On the front of a motor's wound core, the phase wires turn inward and run round the shaft in sleeves to their leads. One flat part has to keep the wire joints off the metal below and hold these sleeves in place.

Radii are from the shaft, angles from the leads' direction:

- Core front face: coated steel, with slots beginning at 25.8 mm. The metal seat inside it spans 22.7 to 24 mm.
- Inside 22.7 mm is an air duct, to be kept as open as possible. A fixed bearing tube stands at 12.8 mm. Four metal spokes cross the duct, 1.25 mm below the core's front face.
- Sleeves 2.5 mm thick lie at 15 and 17.5 mm. Both are tied at ±60°, and only the inner one at ±110°, with 0.8 mm cord.
- A fan turns 8 mm above the core, over the sleeves.
- Test voltage 500 V. About 90 °C in lasting use, with peaks near 160 °C for seconds.
- The part is glued to the core's front face before winding. The wound core is then dipped in varnish and baked with the part on it.
- Quantity: 1,500 a year.

A flat insulating shape with small loads suits 1 mm laminate cut by router, with no tool to pay for. Phenolic laminate insulates well and stays stiff in lasting use. A laser would char its edges, and char conducts. The router's cutter leaves a small radius where tongues meet ring, which does no harm. The varnish bake takes hours, so the varnish must be one that cures at about 120 °C or less. The short peaks near 160 °C are hard on the laminate and must be proved on a hot motor.

The ring runs from 22.7 to 25.8 mm radius. It covers the yoke and the end of the metal seat under the wire joints, and stops where slots and air duct begin.

Four tongues, 5 mm wide, reach inward at ±60° and ±110°, so most of the duct stays open. They end at 13.95 mm radius, which leaves 1.15 mm to the bearing tube for the 0.8 mm cord. Each has one 1.5 mm hole just outside its sleeves, at 16.65 mm radius for one and 19.15 mm for two. The cord goes through the hole and round the tongue's tip. With 1 mm of laminate and 2.5 mm sleeves, the stack stays well under the fan.

The model, in CadQuery:

```python
"""End insulator. Covers the yoke and the seat's end under the wire joints; its tongues carry the phase sleeves clear of the spokes."""

import cadquery as cq

LEAD_IN = 0.5
SEAT_D = 48
SEAT_WALL = 1.3
DUCT_D = SEAT_D - 2 * SEAT_WALL
TOOTH_ROOT = 25.8
PAIR_D, INNER_LANE, TIE_D, TIE_BEND = 2.5, 15, 0.8, 0.6
INSULATOR_T = 1
DOUBLE_LACING, SINGLE_LACING = 60, 110  # degrees to each side of the leads
LACING_R = INNER_LANE - (PAIR_D + TIE_D) / 2
TONGUE_W, TONGUE_R, LACING_HOLE = 5, LACING_R + TIE_BEND, 1.5

insulator = cq.Workplane("XY").circle(TOOTH_ROOT).circle(DUCT_D / 2).extrude(INSULATOR_T)

for lanes, angle in enumerate((SINGLE_LACING, DOUBLE_LACING), 1):
    tongue = (
        cq.Workplane("XY", origin=(TONGUE_R, 0, 0))
        .box(SEAT_D / 2 - TONGUE_R, TONGUE_W, INSULATOR_T, centered=(False, True, False))
        .edges("|Z")
        .fillet(LEAD_IN)
        .faces(">Z")
        .workplane(origin=(LACING_R + lanes * PAIR_D + TIE_D, 0, 0))
        .hole(LACING_HOLE)
    )
    for side in (angle, -angle):
        insulator = insulator.union(tongue.rotate((0, 0, 0), (0, 0, 1), side))

result = insulator
```
